- Four battery packs slide into a drone's bay in a row. One rail on each side keeps them straight, and off rivets and leads.
- Datum: the tray's floor, on its centreline, at the middle of the row.
- The packs' sides lie at ±90 mm. The row is 272 mm long, and each pack weighs 2.05 kg. The packs ride 2 mm above the floor.
- Rivet heads stand on the floor outside the rail. The nearest edge is 104.6 mm from the centreline.
- Leads run beside the packs, from 30 mm above the floor.
- Sideways load: 60 N from the whole row, in a landing on a slope.
- The packs are changed after every flight, by feel, and have soft cases.
- 80 a year.

The rail has to be smooth, light and kind to soft packs, which rules out a bare sheet edge. PA12 is slippery and tough, and printing it needs no tool at 80 a year.

The guiding face stands 1 mm off the packs, so they slide freely yet can't wander. The rail is 13 mm wide, which brings its back to 104 mm, just clear of the rivet heads. It is 18 mm high, so it meets the lower 16 mm of a pack and stays well under the leads.

At both ends the face falls back by 5 mm over 14 mm. A pack that arrives crooked is led in and doesn't catch a corner. With flares at both ends, one shape serves both sides.

The rail is a tray of 1.2 mm walls with five cross ribs, open at the top so that the powder comes out. Its flat floor gives a broad face for glue.

The part in build123d (millimetres):

```python
"""Pack guide. A ribbed rail that keeps the packs off the rivets and the leads. Its face lies on y = 0, and its ends are flared."""

from build123d import *

GUIDE = (262, 13, 18)
GUIDE_WALL = 1.2
GUIDE_FLARE = (14, 5)

(length, wide, high), (run, flare) = GUIDE, GUIDE_FLARE
half = [(length / 2 - run, 0), (length / 2, flare), (length / 2, wide)]
with BuildPart() as guide:
    with BuildSketch() as plan:
        Polygon(*half, *[(-x, y) for x, y in half[::-1]], align=None)
        fillet(plan.vertices(), 3)
    extrude(amount=high)
    with BuildSketch(Plane.XY.offset(GUIDE_WALL)):
        offset(plan.sketch, -GUIDE_WALL)
        with GridLocations(length / 6, 0, 5, 1):
            Rectangle(GUIDE_WALL, 2 * wide, mode=Mode.SUBTRACT)
    extrude(amount=high, mode=Mode.SUBTRACT)

result = guide.part
```
